Design the seat that locates one microplate on our robot's deck. Work from the centre of its underside. Plates are 127.76 x 85.48 mm at the foot, and the seat must be between 128.3 and 128.6 by 86.1 and 86.4 mm. A gripper lowers plates in and may be a millimetre off. Its rubber pads, 30 mm long, close on the middle of the two short ends and need a free way down. People also press plates in by hand, about 20 N.

Below is a 2 mm tray with 3.4 mm holes at 46 mm either side of centre, over M3 threads. The next seats are 96 mm away along the short side and 150 mm away along the long side. Nothing may stand up under the plate. Ethanol wipes, 15 to 32 °C. There are twelve per machine, so 3,600 a year.

At 3,600 a year a mould pays, and polypropylene shrugs off ethanol. The outside is 135.4 x 93.2 mm, which leaves 2.8 mm to the next seat on the 96 mm pitch.

Only the corners need to locate the plate. Four L-shaped fences 4 mm high rise from a 3 mm floor around a 128.4 x 86.2 mm seat, leaving 0.64 and 0.72 mm of total play. The top 2 mm of each fence flares outwards by 1.2 mm, which catches a plate set down a millimetre off.

Between the fences the short ends are open for 62 mm, twice the length of the gripper's pads, and the long sides for 72 mm. Fences are about 3.5 mm thick at the root, close to the floor's 3 mm, so the part cools evenly. Upright faces have 1° of draft.

Two countersunk holes keep the M3 heads below the plate. A shallow groove, 0.5 mm deep, frames the middle of the floor.

The part in FreeCAD (millimetres):

```python
"""Nest."""

import math

import FreeCAD as App
import Part
from FreeCAD import Vector

RIGHT = Vector(1, 0, 0)
UP = Vector(0, 0, 1)
SIDES = (-1, 1)
CLEAR = {2: 2.4, 2.5: 2.9, 3: 3.4, 4: 4.5, 5: 5.5}
SUNK_HEAD = {2: 3.8, 2.5: 4.7, 3: 6.72, 4: 8.96}
NEST_L = 128.4
NEST_W = 86.2
NEST_T = 3
NEST_HOLE = 46


def pair(centre, offset):
    return [Vector(centre) + offset * s for s in SIDES]


def sink(shape, m, depth, normal, points):
    hole, head = CLEAR[m] / 2, SUNK_HEAD[m] / 2
    for p in points:
        shape = shape.cut(Part.makeCylinder(hole, depth, p, -normal))
        shape = shape.cut(Part.makeCone(head, hole, head - hole, p, -normal))
    return shape


def rectangle(length, width, z):
    x, y = length / 2, width / 2
    corners = [(-x, -y), (x, -y), (x, y), (-x, y), (-x, -y)]
    return Part.makePolygon([Vector(a, b, z) for a, b in corners])


def rounded_rectangle(length, width, radius, z):
    x, y = length / 2, width / 2
    i, j = x - radius, y - radius
    d = radius * math.sqrt(0.5)
    edges = [
        Part.LineSegment(Vector(-i, -y, z), Vector(i, -y, z)),
        Part.Arc(Vector(i, -y, z), Vector(i + d, -j - d, z), Vector(x, -j, z)),
        Part.LineSegment(Vector(x, -j, z), Vector(x, j, z)),
        Part.Arc(Vector(x, j, z), Vector(i + d, j + d, z), Vector(i, y, z)),
        Part.LineSegment(Vector(i, y, z), Vector(-i, y, z)),
        Part.Arc(Vector(-i, y, z), Vector(-i - d, j + d, z), Vector(-x, j, z)),
        Part.LineSegment(Vector(-x, j, z), Vector(-x, -j, z)),
        Part.Arc(Vector(-x, -j, z), Vector(-i - d, -j - d, z), Vector(-i, -y, z)),
    ]
    return Part.Wire([e.toShape() for e in edges])


def pocket(grow, z):
    """The nest's outline with its side openings, grown by an offset."""
    x1, x2, x3 = [v / 2 + grow for v in (NEST_L - 56, NEST_L, NEST_L + 10)]
    y1, y2, y3 = [v / 2 + grow for v in (NEST_W - 24, NEST_W, NEST_W + 10)]
    quarter = [(x3, y1), (x2, y1), (x2, y2), (x1, y2), (x1, y3)]
    points = [Vector(x, y, z) for x, y in quarter]
    points += [Vector(-x, y, z) for x, y in reversed(quarter)]
    points += [Vector(-x, -y, z) for x, y in quarter]
    points += [Vector(x, -y, z) for x, y in reversed(quarter)]
    return Part.makePolygon(points + [points[0]])


# SBS nest: corner fences with lead-ins, open at the sides for the gripper
draft = (NEST_T + 4) * math.tan(math.radians(1))
nest = Part.makeLoft([
    rounded_rectangle(NEST_L + 7, NEST_W + 7, 3, 0),
    rounded_rectangle(NEST_L + 7 - 2 * draft, NEST_W + 7 - 2 * draft, 3 - draft, NEST_T + 4),
], True, True)

nest = nest.cut(Part.makeLoft([
    pocket(0, NEST_T),
    pocket(4 * math.tan(math.radians(1)), NEST_T + 4),
], True, True))

nest = nest.cut(Part.makeLoft([
    rectangle(NEST_L, NEST_W, NEST_T + 2),
    rectangle(NEST_L + 2.4, NEST_W + 2.4, NEST_T + 4),
], True, True))

# the groove round its middle panel
groove = Part.Face(rounded_rectangle(108, 68, 4, NEST_T)).extrude(UP * -0.5)
panel = Part.Face(rounded_rectangle(104, 64, 2, NEST_T)).extrude(UP * -0.5)
nest = nest.cut(groove.cut(panel))

nest = sink(nest, 3, NEST_T, UP, pair((0, 0, NEST_T), RIGHT * NEST_HOLE))

result = nest.removeSplitter()
Part.show(result)
```
